This is one of two uprights in a stair climber's steering column. Heights are from its lower end.

- Foot plate: welded along the outer side, from 0 to 237 mm.
- Handlebar: 19.05 mm, passes through at 1,031 mm and is welded.
- A carriage slides on the upright, with 29.8 mm between its front plate and its rear bar. An 8 mm pin locks it from the outer side at ten heights, 19 mm apart, from 482 to 653 mm.
- The rear bar must stop with its lower edge at 513 mm and its upper edge at 735 mm.
- A headrest clamp on the rear face must stop with its lower edge at 835 mm.

The locking pin carries 0.82 kN downward. The attendant pushes with 85 N, square to this upright, on its share of the handlebar. It is handled daily and wiped down. 150 a year.

Sliding parts need flat sides and the push is fore and aft, so I use a rectangular stainless tube, 19.05 x 28.575 mm with a 3 mm wall, deep side fore and aft. It is sawn to 1,047 mm and drilled. The carriage keeps 0.6 mm of play at front and back.

The attendant's 85 N acts 794 mm above the foot plate. That is 67 N·m on about 1,550 mm³, or 43 MPa.

Ten holes of 8.6 mm go through the outer wall only, which leaves the inner side whole. The pin bears 820 / (8 x 3) = 34 MPa there. The handlebar hole is 19.4 mm through both walls, so the bar can be welded from outside.

The stops are M4 screws in the rear wall, where 3 mm gives four turns. With 7 mm heads they stand at 509.7, 738.5 and 831.5 mm, so each head's edge lies where a moving part has to stop.

The model, in build123d:

```python
"""Far column tube. It lies along X with its lower end at X = 25, so a height above that end is X less 25. +Y is the outer side, +Z the front."""

from build123d import *

TUBE_W = 19.05
TUBE_H = 28.575
TUBE_WALL = 3
TUBE_R = 4
TUBE_S = (25, 1072)
HOLE_S, HOLE_PITCH, HOLE_D, HOLES_BELOW = 602, 19, 8.6, 5
HOLES_ABOVE = 4
INDEX_HOLES = [HOLE_S + k * HOLE_PITCH for k in range(-HOLES_BELOW, HOLES_ABOVE + 1)]
CARRIAGE_S = (592, 684)
KEEPER = (50.8, 12.7)
RAISE, LOWER = HOLE_PITCH * HOLES_ABOVE, HOLE_PITCH * HOLES_BELOW
HEAD_TRAVEL = 70
HEAD_CLAMP_S = 950
HEAD_CLAMP = (40, 152)
BAR_S = 1056
BAR_HOLE = 19.4


def bore(d, depth, at, way):
    """Cuts a plain hole into the part being built."""
    add(Solid.make_cylinder(d / 2, depth, Plane(at, z_dir=way)), mode=Mode.SUBTRACT)


def column_tube(side):
    """A tube with the carriage's holes in its outer side and the handlebar's hole through its top."""
    with BuildSketch(Plane.YZ.offset(TUBE_S[0])) as section:
        RectangleRounded(TUBE_W, TUBE_H, TUBE_R)
        RectangleRounded(TUBE_W - 2 * TUBE_WALL, TUBE_H - 2 * TUBE_WALL, TUBE_R - TUBE_WALL, mode=Mode.SUBTRACT)
    with BuildPart() as part:
        extrude(section.sketch, amount=TUBE_S[1] - TUBE_S[0])
        for s in INDEX_HOLES:
            bore(HOLE_D, TUBE_W, (s, 0, 0), (0, side, 0))
        bore(BAR_HOLE, 2 * TUBE_W, (BAR_S, -TUBE_W, 0), (0, 1, 0))
    return part.part


STOP_HEAD = 7
STOP_SCREW_S = [CARRIAGE_S[1] - KEEPER[0] - LOWER - STOP_HEAD / 2, CARRIAGE_S[1] + RAISE + STOP_HEAD / 2, HEAD_CLAMP_S - HEAD_CLAMP[0] / 2 - HEAD_TRAVEL - STOP_HEAD / 2]

with BuildPart() as part:
    add(column_tube(1))
    for s in STOP_SCREW_S:
        bore(4, TUBE_H, (s, 0, 0), (0, 0, -1))

result = part.part
```
